A drone rotor hangs from this spindle. It sets the rotor's height, passes on the thrust and centres the propeller. All depths are below the mounting plate's underside, on the axis.

- Bearings of 1.5 mm bore at depths 0 to 2 and 7 to 9. Their inner rings are 2.3 mm across, and nothing turning may touch the outer rings or shields.
- Bell: 2.0 mm bore, inner face at depth 10.4, outer face at 12.5. It must not slip or creep.
- Propeller: 1.55 mm bore, hub from 12.5 to 17.5.
- On top of the upper bearing: a 0.2 mm shim, picked in steps of 0.05 mm to take up the end play, and a 0.3 mm E-clip for a 1.2 mm groove.
- The plate is 2 mm thick with a 4 mm hole; stay below its top face.
- Thrust 2.2 N upward; up to 70,000 rpm; propeller strikes from the side.
- Dry air. 4,800 a year.

A propeller strike can easily bend a soft 1.5 mm spindle. Stainless 420 is turned soft, where it yields near 350 MPa, and hardened to above 1,300 MPa. The journal, the bell's seat and the pilot are then ground.

A 2.8 mm collar fills the 1.4 mm between the lower bearing and the bell. It fixes the rotor's height without measuring and carries the 2.2 N. Toward the bearing it tapers to 2.2 mm, so that it touches only the 2.3 mm inner ring.

The bell's seat is 2.02 mm, the upper limit of s6, which in an H7 bore gives a press of 0.004 to 0.020 mm. It is 2 mm long with a 0.15 mm lead-in. Below it a 1.5 mm pilot enters the propeller's hub by 4 mm.

At the top, the groove is 0.4 mm wide and starts 0.1 mm above the bearing, so the clip lands on the shim. The shaft ends 1.8 mm above the plate's underside, inside its hole. It is 18.3 mm long in all.

CAD program (CadQuery, mm):

```python
"""Shaft. Its collar stands between the bell's floor and the lower bearing's inner ring: it sets the rotor's height and carries the thrust."""

import cadquery as cq

STATOR_H = 4.0
STATOR_TOP = -5.0
STATOR_END = STATOR_TOP - STATOR_H
SHAFT_D, COLLAR_D, COLLAR_NOSE, BELL_BORE, BELL_PRESS = 1.5, 2.8, 2.2, 2.0, 0.02  # the shaft sits in the bell as H7/s6
SHAFT_TOP, SHAFT_END, BELL_SEAT_END, LEAD_IN = 1.8, -16.5, -12.4, 0.15
GROOVE_D, GROOVE_Z, GROOVE_W = 1.2, 0.1, 0.4
BELL_FLOOR = -10.4


def turned(profile):
    """Revolves (r, z) points about the z axis."""
    return cq.Workplane("XZ").polyline(profile).close().revolve(360, (0, 0), (0, 1))


r, seat, nose, collar = SHAFT_D / 2, (BELL_BORE + BELL_PRESS) / 2, COLLAR_NOSE / 2, COLLAR_D / 2
result = turned([(0, SHAFT_TOP), (r - LEAD_IN, SHAFT_TOP), (r, SHAFT_TOP - LEAD_IN), (r, GROOVE_Z + GROOVE_W), (GROOVE_D / 2, GROOVE_Z + GROOVE_W), (GROOVE_D / 2, GROOVE_Z), (r, GROOVE_Z),
                 (r, STATOR_END), (nose, STATOR_END), (collar, STATOR_END + nose - collar), (collar, BELL_FLOOR), (seat, BELL_FLOOR), (seat, BELL_SEAT_END + LEAD_IN), (seat - LEAD_IN, BELL_SEAT_END),
                 (r, BELL_SEAT_END), (r, SHAFT_END + LEAD_IN), (r - LEAD_IN, SHAFT_END), (0, SHAFT_END)])
```
